Needed 1,500 times a year, this link carries a welding robot's elbow from its shoulder. Take the shoulder axis at its reducer's output face as datum: x forward, z along the link, y away from the reducer. The shoulder output is 124 mm across with twelve M10 threads on a 96 mm circle. The elbow output, at z 600 and y 7, is 88 mm across with eight M8 threads on 64 mm. Steel plates as wide go under the screw heads. The reducers' cases, up to 183 and 135 mm across, end 5 mm short of the outputs and must turn freely. At y −39 two stop blocks bolt on with M10 screws, at x ±24, z 126, and at x −7, z 501 and x −28, z 504. Cable clips need M6 threads at y 35, x 44, z 250 and 350. Grease inlets need M6 threads through the link on both reducers' axes. At each joint's zero the neighbour's witness line lies forward of the shoulder axis and to the rear of the elbow's, and the link's own must meet it. Peak torques are 1,500 N·m at the shoulder and 612 N·m at the elbow. The link swings, so mass counts.

A swinging link that must be stiff calls for aluminium, and its two cupped hubs and ribs suit a sand casting in A356, milled on both sides of the hubs.

Each hub is a cup over its reducer's flange, 3 mm or more clear all round. A 3 mm deep pilot centres it on the output. The metal under the screws is 20 mm thick at the shoulder and 13 mm at the elbow.

Between the hubs the beam narrows to 126 mm. It is an open tray with side walls of at least 10 mm and an 8 mm floor, so it needs no core. Two crossed 9 mm ribs brace it against the twist from the elbow's sideways offset. In bending, 1,500 N·m on a section modulus of about 84 cm³ gives some 18 MPa, so stiffness sets the walls, not strength.

The stop blocks sit on the solid rims beside the hubs. Two bosses on the far side raise the cable clips. Walls have 1.5° of draft from a parting near the floor.

The part in CadQuery (millimetres):

```python
"""Upper arm. Here y is 105 mm more than in the brief: the shoulder's output face lies at y 105."""

import math
import cadquery as cq

UPPER_ARM_L = 600
DRAFT = 1.5
LEAD_IN = 0.5
PITCH = {6: 1, 10: 1.5}
CLEARANCE = {6: 6.6, 8: 9, 10: 11}  # ISO 273 medium
MARK_W, MARK_DEPTH = 1.5, 1.2

J2_REDUCER = dict(outer=183, carrier=124, output=47, out_circle=96, out_screw=10, out_count=12)
J3_REDUCER = dict(outer=135, carrier=88, output=50, out_circle=64, out_screw=8, out_count=8)
BOSS_Y = 58
ARM_NEAR, ARM_PARTING, ARM_FAR = 66, 118, 125
ARM_HUB_R, ARM_HALF, ARM_TOP_R = 103, 63, 78
ARM_WAIST = ((190, 300), (480, 300))  # where the flanks turn, and the blends' radii
ARM_POCKET_Z, ARM_POCKET_HALF, ARM_FLOOR = (142, 486), 51, 116
ARM_CROSS_Z, ARM_CROSS_LEAN, ARM_RIB, ARM_RIB_Y = 312, 19, 9, 71
ARM_SKIRT_GAP = 3
PILOT_DEPTH = 3
J2_OUTPUT_Y = BOSS_Y + J2_REDUCER["output"]
STOP_Z = 129
STOP_SPOTS = [(x, STOP_Z - 3) for x in (-24, 24)]
J3_STOP_R = 99
J3_STOP_TURN = -10
ARM_CLIP_SPOTS, ARM_CLIP_Y = [(44, 250), (44, 350)], 140  # bosses for the harness
ELBOW_Y = 62
J3_OUTPUT_Y = ELBOW_Y + J3_REDUCER["output"]
ARM_TOOLING = [(side * x, z) for x, z in ((80, 0), (59, UPPER_ARM_L)) for side in (1, -1)]  # screws hold it here for milling
ARM_HUBS = [(J2_REDUCER, 0, J2_OUTPUT_Y), (J3_REDUCER, UPPER_ARM_L, J3_OUTPUT_Y)]
ARM_MARKS = [(ARM_HUB_R - 10, ARM_HUB_R + 1, 0), (-ARM_TOP_R - 1, -ARM_TOP_R + 9, UPPER_ARM_L)]  # from x, to x, z


def moved(frame, spots):
    return [(frame * cq.Location((x, y, 0))).toTuple()[0][:2] for x, y in spots]


def toward_far(y, x=0, z=0):
    """A workplane that looks along +Y, with its y up the arm and its x along -X."""
    return cq.Workplane(cq.Plane((x, y, z), (-1, 0, 0), (0, 1, 0)))


def belt(workplane, circles):
    """The outline of a belt that runs anticlockwise round circles (u, v, radius)."""
    runs = []
    for (au, av, ra), (bu, bv, rb) in zip(circles, circles[1:] + circles[:1]):
        out = math.atan2(bv - av, bu - au) - math.acos((ra - rb) / math.hypot(bu - au, bv - av))
        u, v = math.cos(out), math.sin(out)
        runs.append(((au + u * ra, av + v * ra), (bu + u * rb, bv + v * rb)))
    outline = workplane.moveTo(*runs[0][0])
    for (_, end), (following, _) in zip(runs, runs[1:] + runs[:1]):
        outline = outline.lineTo(*end).tangentArcPoint(following, relative=False)
    return outline.close()


def oblong(half, v, radius):
    return (
        cq.Sketch()
        .push([(0, (v[0] + v[1]) / 2)])
        .rect(2 * half, v[1] - v[0])
        .reset()
        .vertices()
        .fillet(radius)
        .reset()
    )


def drilled(level, spots, d, depth):
    """Drills that enter at y = level and run along -Y, or along +Y if depth is negative."""
    return cq.Workplane("XZ", origin=(0, level, 0)).pushPoints(spots).circle(d / 2).extrude(depth)


def tapped(level, spots, size, depth):
    """Blind threads. Under a blind thread the tap drill goes three pitches deeper."""
    deeper = depth + math.copysign(3 * PITCH[size], depth)
    core = round(size - PITCH[size] + 0.01, 1)
    return drilled(level, spots, size, depth).union(drilled(level, spots, core, deeper))


# Two hubs, joined by a waisted beam
(low, low_r), (high, high_r) = ARM_WAIST
arm_outline = [
    (0, 0, ARM_HUB_R),
    (ARM_HALF + low_r, low + 30, -low_r),
    (ARM_HALF + high_r, high - 30, -high_r),
    (0, UPPER_ARM_L, ARM_TOP_R),
    (-ARM_HALF - high_r, high - 30, -high_r),
    (-ARM_HALF - low_r, low + 30, -low_r),
]
near_half = (
    belt(cq.Workplane("XZ", origin=(0, ARM_PARTING, 0)), arm_outline)
    .extrude(ARM_PARTING - ARM_NEAR, taper=DRAFT)
    .faces("<Y")
    .edges()
    .fillet(3)
)
far_half = (
    belt(toward_far(ARM_PARTING), arm_outline)
    .extrude(ARM_FAR - 1 - ARM_PARTING, taper=DRAFT)
    .faces(">Y")
    .edges()
    .fillet(5)
)
arm = near_half.union(far_half)

for reducer, z, output in ARM_HUBS:
    pad = toward_far(ARM_PARTING, z=z).circle(reducer["carrier"] / 2 + 4).extrude(ARM_FAR - ARM_PARTING, taper=10)
    skirt = (
        toward_far(ARM_NEAR - 1, z=z)
        .circle((reducer["outer"] + 2 * ARM_SKIRT_GAP + 1) / 2)
        .extrude(output - PILOT_DEPTH - ARM_NEAR + 1, taper=DRAFT)
        .faces(">Y")
        .edges()
        .fillet(5)
    )
    arm = arm.union(pad).cut(skirt)

for x, z in ARM_CLIP_SPOTS:
    arm = arm.union(toward_far(ARM_PARTING, x, z).circle(12).extrude(ARM_CLIP_Y - ARM_PARTING, taper=5))

pocket = (
    toward_far(ARM_NEAR - 1)
    .placeSketch(oblong(ARM_POCKET_HALF, ARM_POCKET_Z, 14))
    .extrude(ARM_RIB_Y - ARM_NEAR + 1, taper=2)
)
# what the crossed ribs leave of the pocket
bays = (
    oblong(ARM_POCKET_HALF - 1, (ARM_POCKET_Z[0] + 1, ARM_POCKET_Z[1] - 1), 13)
    .push([(0, ARM_CROSS_Z)])
    .rect(ARM_RIB, UPPER_ARM_L, angle=ARM_CROSS_LEAN, mode="s")
    .rect(ARM_RIB, UPPER_ARM_L, angle=-ARM_CROSS_LEAN, mode="s")
    .reset()
    .vertices(cq.selectors.BoxSelector((-60, ARM_CROSS_Z - 140, -1), (60, ARM_CROSS_Z + 140, 1)))
    .fillet(4)
    .reset()
)
bay_cuts = (
    toward_far(ARM_RIB_Y - 1)
    .placeSketch(bays)
    .extrude(ARM_FLOOR - ARM_RIB_Y + 1, taper=DRAFT)
    .faces(">Y")
    .edges()
    .fillet(2.5)
)
arm = arm.cut(pocket).cut(bay_cuts)

# seats for the reducers' output flanges, with their screws and grease inlets
for reducer, z, output in ARM_HUBS:
    r = reducer["carrier"] / 2
    seat = (
        cq.Workplane("XY", origin=(0, output - PILOT_DEPTH, z))
        .polyline([(0, 0), (r + LEAD_IN, 0), (r, LEAD_IN), (r, PILOT_DEPTH), (0, PILOT_DEPTH)])
        .close()
        .revolve(360, (0, 0, 0), (0, 1, 0))
    )
    screws = (
        cq.Workplane("XZ", origin=(0, ARM_FAR, z))
        .polarArray(reducer["out_circle"] / 2, 0, 360, reducer["out_count"])
        .circle(CLEARANCE[reducer["out_screw"]] / 2)
        .extrude(ARM_FAR - output)
    )
    inlet = drilled(ARM_FAR, [(0, z)], 6, ARM_FAR - output)
    arm = arm.cut(seat).cut(screws).cut(inlet)

j3_stop_spots = moved(
    cq.Location((0, UPPER_ARM_L, 0), (0, 0, 1), J3_STOP_TURN),
    [(x, -J3_STOP_R) for x in (-10.5, 10.5)],
)
arm = (
    arm.cut(tapped(ARM_CLIP_Y, ARM_CLIP_SPOTS, 6, 12))
    .cut(tapped(ARM_NEAR, STOP_SPOTS, 10, -18))
    .cut(tapped(ARM_NEAR, j3_stop_spots, 10, -23))
    .cut(drilled(ARM_FAR, ARM_TOOLING, CLEARANCE[6], ARM_FAR - J2_OUTPUT_Y + PILOT_DEPTH))
)

# witness lines: the two of a joint meet at its zero
for start, end, z in ARM_MARKS:
    mark = (
        toward_far(ARM_NEAR - 0.5, (start + end) / 2, z)
        .slot2D(end - start + MARK_W, MARK_W)
        .extrude(MARK_DEPTH + 0.5)
    )
    arm = arm.cut(mark)

result = arm
```
